- Holds an ultrasonic ranging board on the front of a robot's head, looking straight ahead.
- Head side: two standoffs tapped 6-32, 16 mm apart on a level line, with their ends in one plane, which leans back 5° with the head. Datum: midway between them. The screw heads are 5.7 mm wide.
- Behind and below: the fixed neck gear, 65.6 mm across its teeth, round whose axis the head turns. Its top face is 27.1 mm below the datum, and its teeth end 2.2 mm behind the plane of the standoffs' ends. The kit's nuts are 7.9 mm across flats and 3.4 mm high.
- Board: 50 mm wide, 24 mm high, 1.6 mm thick. From its centre its 2.4 mm holes are at (-8, 9), (22, 0) and (-5.5, -9.5), x across and y up.
- The board's centre belongs 15 to 20 mm above the datum. Solder joints stand about 1.5 mm off its back.
- The board's edges should be shielded from knocks when the robot falls.
- Students will add small parts to the head, with 3.7 mm holes at 8 or 16 mm spacing.
- One a year, used indoors.

A flat plate in front of the standoffs does the job. With its small bosses it is easiest printed, in PA12, 3 mm thick. It leans back with the head, so the board looks 5° up instead of straight ahead. That is 87 mm at a distance of 1 m, little in a beam some 30° wide, and needs no wedge.

The board's centre is 17 mm above the screws. Its lower edge is then at 5 mm, and the screw heads reach 2.9 mm, so the holder can come off with the board still on.

Three bosses, 5 mm across and 2 mm high, keep the solder joints off the plate. Their 1.7 mm pilots run right through, which gives a tapping screw 5 mm of plastic to bite in.

The plate is 55 mm wide and reaches 35.5 mm up, so it stands 2.5 mm past the board at each side and 6.5 mm above it, and takes the knocks from there.

For added parts there are rows of 3.7 mm holes below and above the board, and a round tongue underneath with an 8 mm hole and three small ones round it, one above and one at each side. A fourth, 24 mm below the datum, is left out: a nut behind it would reach 0.85 mm below the top of the neck gear and 1.2 mm into its teeth, and jam the head. The tongue itself clears the teeth by 2.2 mm.

The part in build123d (millimetres):

```python
"""Sensor holder."""

from math import cos, radians, sin
from build123d import *

PITCH = 16
BIG_HOLE, SMALL_HOLE, WIDE_HOLE = 8, 3.7, 4.2  # this part has no wide holes
RING = PITCH / 2  # radius on which the small holes stand round a big one
CORNER = 2
POST_PILOT = 1.7
HOLDER_WIDTH, HOLDER_FROM, HOLDER_TO, HOLDER, TONGUE = 55, -4, 35.5, 3, 26
HOLDER_TOP_ROW, HOLDER_BOSS_D, HOLDER_BOSS = 32, 5, 2
RANGER_Y = 17
RANGER_SCREWS = [(-8, 9), (22, 0), (-5.5, -9.5)]
ON_BASE = (Align.CENTER, Align.CENTER, Align.MIN)


def polar(radius, angle, centre=(0, 0)):
    return centre[0] + radius * cos(radians(angle)), centre[1] + radius * sin(radians(angle))


def ring(centre=(0, 0), count=8, start=0):
    """The small holes round one big hole."""
    return [polar(RING, start + 360 * k / count, centre) for k in range(count)]


def holes(big, small, wide=()):
    with BuildSketch() as sketch:
        for places, diameter in ((big, BIG_HOLE), (small, SMALL_HOLE), (wide, WIDE_HOLE)):
            if places:
                with Locations(*places):
                    Circle(diameter / 2)
    return sketch.sketch


rows = [(x * RING, y) for x in (-2, -1, 1, 2) for y in (0, HOLDER_TOP_ROW)]
with BuildPart() as part:
    with BuildSketch() as outline:
        with Locations((0, HOLDER_FROM)):
            Rectangle(HOLDER_WIDTH, HOLDER_TO - HOLDER_FROM, align=(Align.CENTER, Align.MIN))
        SlotCenterPoint((0, -RING), (0, -PITCH), TONGUE)
        fillet(outline.vertices().filter_by_position(Axis.Y, HOLDER_FROM, HOLDER_TO), CORNER)
    extrude(amount=HOLDER)
    # the tongue's lowest hole is left out: a nut behind it would jam the neck gear
    extrude(holes([(0, -PITCH)], rows + [(0, 0)] + ring((0, -PITCH), 4)[:3]), amount=HOLDER, mode=Mode.SUBTRACT)
    with Locations(*[(x, RANGER_Y + y) for x, y in RANGER_SCREWS]):
        Cylinder(HOLDER_BOSS_D / 2, HOLDER + HOLDER_BOSS, align=ON_BASE)
        Hole(POST_PILOT / 2)

result = part.part
```
